Riding with a piston in a slotted 12 mm bore, this piece leads a soft sealing band down under a steel driver and opens a cover lip above it, at up to 1.2 m/s in both directions; 5,000 a year. Measured from the bore's axis along the slot, the throat is 2.8 mm wide, the band's back lies at 7.2 between two ribs 1.8 mm apart and must sink to 1.3 on bends no tighter than R30 at its underside, 1.2 mm below its back, and the shut lip's underside is at 8.6, with free room above to 13.5, but only to 11.9 between 13.8 and 18.2 mm from the middle on each side, where pins and their bosses hang down. The driver is 7 mm long, with a neck 1.6 mm thick and a fork whose crown is at 3.6, and the piston offers two cheeks 5.4 mm apart with their tops at 4.1.

Everything slides on this piece, so it is acetal, moulded lying on its side: no seam then crosses the edge that runs on the band.

- **Keel.** A blade 1.2 mm thick runs between the band's ribs. Its lower edge is an arc of R28.8, which gives the band's underside R30, and then a 19.5° slope.
- **Toes.** At 22.5 mm from the middle each end is 0.7 mm high, between 7.5 and 8.2. It so enters between the band's back and the shut lip.
- **Plough.** The top rises to 12.3 and thickens to 2.2 mm, more than the neck's 1.6 mm, to hold the lip off the steel.
- **Saddle.** It rests on the cheeks with a 5.2 mm key between them, and the bore above keeps it there. No fastener is needed.

A notch 7.2 mm long lets the driver through, 0.6 mm clear under its crown. The bridge left there is 1.2 mm thick and 1.7 mm high in the middle, but the arc leaves only 1.47 mm at the notch's sharp corners, the weak point in handling.

The part in CadQuery (millimetres):

```python
"""Band diverter. A blade in the slot, on each side of the driver. Its keel leads the band down under the fork, and its plough lifts the
cover's lip clear of the neck. Its saddle sits on the piston's cheeks, and the bore keeps it there."""

from math import cos, radians, sin, tan
import cadquery as cq

BORE = 12
BAND_BACK = 7.2
BAND_TOP = 8.4
DIP, DIP_R, DIP_ANGLE = 5.9, 30, 19.5  # the band's way under the driver: an arc, a slope and an arc on each side
CHANNEL_W = 5.4
CHEEK_TOP = 4.1
DIVERTER_L, KEEL_T, TOE_T, TOE_R, DIVERTER_PLAY = 45, 1.2, 0.7, 0.3, 0.1
PLOUGH_L, PLOUGH_FLAT, PLOUGH_T, PLOUGH_TOP = 30, 12, 2.2, 12.3
SADDLE_L, SADDLE_W, SADDLE_KEY = 14, 6.8, 0.5
DRIVER_L = 7
DRIVER_FLOAT = 0.6  # all round fork and neck; extrusion, guide and roll under load use 0.45 of it
FORK_CROWN = 3.6


def both_sides(half, middle=0):
    """A symmetric outline from its rear half, listed from the bottom up."""
    return [(middle + y, z) for y, z in half] + [(middle - y, z) for y, z in reversed(half)]


def dip_bend(r):
    """How far an arc of the band's way runs along the stroke, and how far it rises."""
    return r * sin(radians(DIP_ANGLE)), r * (1 - cos(radians(DIP_ANGLE)))


def diverter_blade(thickness):
    """Seen from the side. Each toe runs in the slot, between the band's back and the cover's shut lip."""
    belly, r, end = BAND_BACK - DIP, DIP_R - (BAND_BACK - BORE / 2), DIVERTER_L / 2
    run, rise = dip_bend(r)
    toe = belly + rise + (end - run) * tan(radians(DIP_ANGLE))
    return (
        cq.Workplane("XZ")
        .moveTo(-run, belly + rise)
        .threePointArc((0, belly), (run, belly + rise))
        .lineTo(end, toe)
        .lineTo(end, toe + TOE_T)
        .lineTo(PLOUGH_FLAT / 2, PLOUGH_TOP)
        .lineTo(-PLOUGH_FLAT / 2, PLOUGH_TOP)
        .lineTo(-end, toe + TOE_T)
        .lineTo(-end, toe)
        .close()
        .extrude(thickness / 2, both=True)
        .edges("|Y and (>X or <X)")
        .fillet(TOE_R)
    )


plough = (
    cq.Workplane("XY", origin=(0, 0, BAND_TOP))
    .polyline(both_sides([(PLOUGH_FLAT / 2, -PLOUGH_T / 2), (PLOUGH_L / 2, -KEEL_T / 2), (PLOUGH_L / 2, KEEL_T / 2), (PLOUGH_FLAT / 2, PLOUGH_T / 2)]))
    .close()
    .extrude(PLOUGH_TOP - BAND_TOP)
    .intersect(diverter_blade(2 * PLOUGH_T))
)

key = CHANNEL_W / 2 - DIVERTER_PLAY
saddle = (
    cq.Workplane("YZ")
    .polyline(both_sides([(key, CHEEK_TOP - SADDLE_KEY), (key, CHEEK_TOP), (SADDLE_W / 2, CHEEK_TOP), (SADDLE_W / 2, BORE / 2)]))
    .close()
    .extrude(SADDLE_L / 2, both=True)
    .intersect(cq.Workplane("YZ").circle(BORE / 2 - DIVERTER_PLAY).extrude(SADDLE_L, both=True))
)

driver = cq.Workplane("XY", origin=(0, 0, FORK_CROWN - DRIVER_FLOAT)).box(
    DRIVER_L + 2 * DIVERTER_PLAY, BORE, BORE, centered=(True, True, False)
)

result = plough.union(diverter_blade(KEEL_T)).union(saddle).cut(driver)
```
